This part holds the phase conductors of an alternator rectifier in place and carries the regulator's supply point. Datum: first fixing axis, z 0 on the live lugs' faces, x toward the second fixing, y up, z toward the rotor. Sizes in mm.

- Live lugs, 19 across, at (0, 0) and (85, 0). Sleeves 10.4 across pass through, up to z 4.4.
- Three copper conductors, 1 thick, with their flats from z 2.2 to 3.2 at x 25, 45, 65. Their ends at y ±11 are welded to diode leads and must be free to flex.
- Each conductor also has a leg, at x 14, 34 and 54, with a tab for the stator's wires at y -12 to -6, up to z 14. The outer two have a tag for the regulator's leads, at x 18.6 and 58.6, y 26 to 27, up to z 9.3.
- A brass strap, z 0 to 1, runs from a ring (16.4 by 12.4) on the first lug to a clinch nut M3 at (18, 33.7). The regulator's 6.5 contact bush lands there on z 1.
- An air baffle bears round both fixings at z 4.8, with 0.8 kN.
- Cooling air passes along z. Lugs reach about 180 °C.
- 200,000 a year.

Five metal inserts have to stay in place beside hot lugs, so the board is PPS with 40 % glass, moulded over them. That removes every separate fastening.

- The mould parts at z 2.2, in the plane of the conductors' backs, so they lie on the parting face while the mould closes. Walls have 2° of draft, those of the well for the contact bush 1°.
- The body is an open frame with a spine, two rails and thin rungs. Its eight windows let air through and leave the conductors' ends free to flex.
- It is 4.4 mm thick, from z 0.4 to 4.8. Only a ring of 12.4 by 16.4 mm touches the second lug, and the strap's own ring does so on the first. On 90 mm² the clamp makes 9 MPa.
- Holes of 10.6 mm centre the board on the sleeves.
- An arm rises to the regulator's point. A 7 mm well there bares the strap for the contact bush, and a 12 mm boss encloses the nut.

The part in CadQuery (millimetres):

```python
"""Terminal board."""

import math
import cadquery as cq

DRAFT = 1
EDGE = 0.5  # half the corner radius of the windows and the pocket
MOUNT_PITCH = 85  # the alternator's two M4 screws, tightened to 2.5 N m, pass through tubular rivets, which keep the screws' load off the board
MIDDLE = MOUNT_PITCH / 2
LUGS = [(0, 0), (MOUNT_PITCH, 0)]
LEAD_D = 1.28
LEAD_END = 8
FIRST_DIODE, DIODE_PITCH, DIODE_ROW = 25, 20, 11.5
PHASES = [FIRST_DIODE + k * DIODE_PITCH for k in range(3)]
TAPPED = PHASES[::2]  # the phases that the regulator senses
SLEEVE_D = 10.6
STRIP_T, BEND_R = 1, 0.8
STRIP_W, LEG_W, LEG_OFFSET = 5, 3, 11
WELD_TAB_Y, WELD_TAB_W, WELD_TAB_TIP = -9, 6, 14  # for the stator's wires; the top 6 stand above the air baffle's floor, free for electrodes on both faces
FOOT_Y, FOOT_TIP = -16.8, -1  # anchors the leg in the board's rail
TAP_OFFSET, TAP_Y, TAP_TIP = 6.4, 27, 9.3  # solder tag for the regulator's lead, as thick as the strip
STRAP_W, STRAP_KNEE = 3, (7, 27)
NUT_D, NUT_H = 6.3, 1.5  # self-clinching nut M3
BOARD_BACK, BOARD_PARTING, BOARD_FRONT, BOARD_DRAFT = 0.4, 2.2, 4.8, 2
BOARD_HALF, BOARD_LUG_R, BOARD_LUG_DROP, BOARD_LAND_R = 14.8, 9, 13, (6.2, 8.2)
BOARD_SPINE, BOARD_RAIL, BOARD_BAY = 3.3, 13.1, 8.5  # between these lie the windows for air and tongues
BOARD_RUNG, RUNG_OFFSET = 2.4, 5.1
RAIL_RIB_L, RAIL_RIB_TIPS = 29, (-0.5, -1.3)  # on the backs of the upper and the lower rail
BOARD_POCKET, BOARD_CORING = (2, 16.6, 15, 18.8), 2.4  # cores out the step
FINGER_W, FINGER_TOP = 5, 29  # encloses a tap
NECK_X, NECK_WEB, WING_X, WING_FOOT, WING_TOP, WING_R = 4, 2, -1, 16, 34, 5
STEP_TOP, BOARD_CORNER = 20.5, 1.5
EYE_AT, ARM_W, EYE_D, EYE_BACK = (18, 33.7), 9.4, 12, -NUT_H
EYE_WELL = 7  # bares the strap for the regulator's contact bush


def drafted(outline, start, *ends, angle=BOARD_DRAFT):
    """A sketch drawn along Z from one level to one or two others, narrowing by the draft."""
    solids = [
        cq.Workplane("XY", origin=(0, 0, start)).placeSketch(outline).extrude(end - start, taper=angle)
        for end in ends
    ]
    body = solids[0]
    for solid in solids[1:]:
        body = body.union(solid)
    return body


def discs(places, d):
    return cq.Sketch().push(places).circle(d / 2)


def polygon(points):
    return cq.Sketch().polygon([*points, points[0]])


def bar(left, bottom, right, top):
    return polygon([(left, bottom), (right, bottom), (right, top), (left, top)])


def window(left, bottom, right, top):
    return bar(left, bottom, right, top).vertices().fillet(2 * EDGE)


def make_flange(root, way, width, tip):
    """A flange bent up or down from the flat strip."""
    middle, r, outer = BOARD_PARTING + STRIP_T / 2, BEND_R + STRIP_T / 2, BEND_R + STRIP_T
    side = 1 if tip > middle else -1
    q = math.sqrt(0.5)
    plane = cq.Plane(origin=(*root, middle), xDir=(*way, 0), normal=(way[1], -way[0], 0))
    return (
        cq.Workplane(plane)
        .moveTo(0, -side * STRIP_T / 2)
        .threePointArc((outer * q, side * (r - outer * q)), (outer, side * r))
        .lineTo(outer, tip - middle)
        .lineTo(BEND_R, tip - middle)
        .lineTo(BEND_R, side * r)
        .threePointArc((BEND_R * q, side * (r - BEND_R * q)), (0, side * STRIP_T / 2))
        .close()
        .extrude(width / 2, both=True)
    )


def make_conductor(tap=False):
    """A conductor, about the middle between its diodes."""
    bend, leg = BEND_R + STRIP_T, -LEG_OFFSET
    tongue, foot, top = DIODE_ROW - LEAD_D / 2 - bend, FOOT_Y + bend, TAP_Y - bend
    plan = [
        bar(-STRIP_W / 2, -tongue, STRIP_W / 2, tongue),
        bar(leg, -STRIP_W / 2, 0, STRIP_W / 2),
        bar(leg - LEG_W / 2, foot, leg + LEG_W / 2, STRIP_W / 2),
    ]
    # root, way, width and level of the tip
    flanges = [((0, side * tongue), (0, side), STRIP_W, LEAD_END) for side in (1, -1)]
    flanges.append(((leg - LEG_W / 2, WELD_TAB_Y), (-1, 0), WELD_TAB_W, WELD_TAB_TIP))
    flanges.append(((leg, foot), (0, -1), LEG_W, FOOT_TIP))
    if tap:
        plan.append(bar(-TAP_OFFSET - LEG_W / 2, 0, -TAP_OFFSET + LEG_W / 2, top))
        flanges.append(((-TAP_OFFSET, top), (0, 1), LEG_W, TAP_TIP))

    strip = cq.Workplane("XY")
    for outline in plan:
        strip = strip.union(drafted(outline, BOARD_PARTING, BOARD_PARTING + STRIP_T, angle=0))
    inner_corners = cq.selectors.BoxSelector(
        (leg, -STRIP_W / 2 - 0.1, 0), (0, STRIP_W / 2 + 0.1, BOARD_FRONT)
    )
    strip = strip.edges("|Z").edges(inner_corners).fillet(BEND_R)
    for flange in flanges:
        strip = strip.union(make_flange(*flange))
    return strip


def make_supply_strap():
    (knee_x, knee_y), (eye_x, eye_y), half = STRAP_KNEE, EYE_AT, STRAP_W / 2
    turn = math.atan2(eye_x - knee_x, eye_y - knee_y)
    miter = half * math.tan(turn / 2)
    across = (-half * math.cos(turn), half * math.sin(turn))
    outer, inner = (knee_x - half, knee_y + miter), (knee_x + half, knee_y - miter)
    strap = (
        cq.Workplane("XY")
        .polyline([
            (knee_x - half, STRAP_W),
            outer,
            (eye_x + across[0], eye_y + across[1]),
            (eye_x - across[0], eye_y - across[1]),
            inner,
            (knee_x + half, STRAP_W),
        ])
        .close()
        .extrude(STRIP_T)
    )
    for corner, r in ((outer, STRAP_W + half), (inner, STRAP_W - half)):
        strap = strap.edges("|Z").edges(cq.selectors.NearestToPointSelector((*corner, STRIP_T / 2))).fillet(r)
    ring = cq.Workplane("XY").circle(BOARD_LAND_R[1]).circle(BOARD_LAND_R[0]).extrude(STRIP_T)
    eye = cq.Workplane("XY").center(*EYE_AT).circle(ARM_W / 2).extrude(STRIP_T)
    return strap.union(ring).union(eye)


rungs = [BOARD_BAY, *[x - RUNG_OFFSET for x in PHASES], MOUNT_PITCH - BOARD_BAY]
bays = [(a + BOARD_RUNG / 2, low, b - BOARD_RUNG / 2, high) for a, b in zip(rungs, rungs[1:])
        for low, high in ((BOARD_SPINE, BOARD_RAIL), (-BOARD_RAIL, -BOARD_SPINE))]

# the frame's outlines overlap, so that its inner corners stay sharp under the draft
lugs = (
    cq.Sketch()
    .push([(x, (BOARD_LUG_R - BOARD_LUG_DROP) / 2) for x, _ in LUGS])
    .slot(BOARD_LUG_DROP - BOARD_LUG_R, 2 * BOARD_LUG_R, 90)
)
half = [
    (-BOARD_BAY / 4, BOARD_SPINE / 2),
    (-BOARD_BAY / 4, -BOARD_LUG_DROP + (BOARD_HALF - BOARD_LUG_DROP) / 4),
    (BOARD_BAY, -BOARD_HALF),
]
lower = polygon([*half, *[(MOUNT_PITCH - x, y) for x, y in half[::-1]]])
upper = bar(BOARD_BAY, 0, MOUNT_PITCH - NECK_X, BOARD_HALF)
neck = bar(NECK_X, 0, EYE_AT[0], WING_FOOT)
step_foot = 2 * BOARD_HALF - WING_FOOT
step = (
    polygon([
        (WING_X, WING_FOOT),
        (2 * NECK_X - WING_X, step_foot),
        (EYE_AT[0], step_foot),
        (EYE_AT[0], STEP_TOP),
        (WING_X, STEP_TOP),
    ])
    .vertices("<X and >Y")
    .fillet(BOARD_CORNER)
)
arm = cq.Sketch().push([(EYE_AT[0], EYE_AT[1] / 2)]).slot(EYE_AT[1], ARM_W, 90)
fingers = [
    bar(x - TAP_OFFSET - FINGER_W / 2, 0, x - TAP_OFFSET + FINGER_W / 2, FINGER_TOP) for x in TAPPED
]

board = cq.Workplane("XY")
for outline in [lugs, lower, upper, neck, step, arm, *fingers]:
    board = board.union(drafted(outline, BOARD_PARTING, BOARD_FRONT, BOARD_BACK))
for outline in [*[window(*bay) for bay in bays], discs(LUGS, SLEEVE_D)]:
    board = board.cut(drafted(outline, BOARD_PARTING, BOARD_FRONT, BOARD_BACK, angle=-BOARD_DRAFT))

# the fingers run on through the windows to the spine
for x in TAPPED:
    root = bar(x - TAP_OFFSET - FINGER_W / 2, 0, x - RUNG_OFFSET, (BOARD_RAIL + BOARD_HALF) / 2)
    board = board.union(drafted(root, BOARD_PARTING, BOARD_FRONT, BOARD_BACK))

# boss around the nut, with a sloping underside
slope = cq.Plane(origin=(EYE_AT[0], EYE_AT[1] - EYE_D / 2, BOARD_BACK), xDir=(1, 0, 0), normal=(0, 1, 1))
boss = drafted(discs([EYE_AT], EYE_D), BOARD_PARTING, EYE_BACK).intersect(
    cq.Workplane(slope).rect(4 * EYE_D, 4 * EYE_D).extrude(2 * EYE_D)
)
board = board.union(boss)

wing = bar(WING_X, WING_FOOT, EYE_AT[0], WING_TOP).vertices("<X and >Y").fillet(WING_R)
board = board.union(drafted(wing, BOARD_PARTING, 0))
web = bar(NECK_X - NECK_WEB, BOARD_LAND_R[0], NECK_X + NECK_WEB, STEP_TOP)
board = board.union(drafted(web, BOARD_PARTING, BOARD_BACK))
for (low, high), tip in zip(((BOARD_RAIL, BOARD_HALF), (-BOARD_HALF, -BOARD_RAIL)), RAIL_RIB_TIPS):
    rib = bar(MIDDLE - RAIL_RIB_L / 2, low, MIDDLE + RAIL_RIB_L / 2, high)
    board = board.union(drafted(rib, BOARD_PARTING, tip))

# on the first lug the strap's ring is the land
land = cq.Workplane("XY").center(*LUGS[1]).circle(BOARD_LAND_R[1]).circle(BOARD_LAND_R[0]).extrude(BOARD_BACK)
board = board.union(land)

board = board.cut(drafted(window(*BOARD_POCKET), BOARD_FRONT, BOARD_FRONT - BOARD_CORING))
board = board.cut(drafted(discs([EYE_AT], EYE_WELL), STRIP_T, BOARD_FRONT, angle=-DRAFT))

# strips, strap and nut, where they lie in the board
for x in PHASES:
    board = board.cut(make_conductor(tap=x in TAPPED).translate((x, 0, 0)))
board = board.cut(make_supply_strap())
board = board.cut(cq.Workplane("XY", origin=(*EYE_AT, -NUT_H)).circle(NUT_D / 2).extrude(NUT_H))

result = board
```
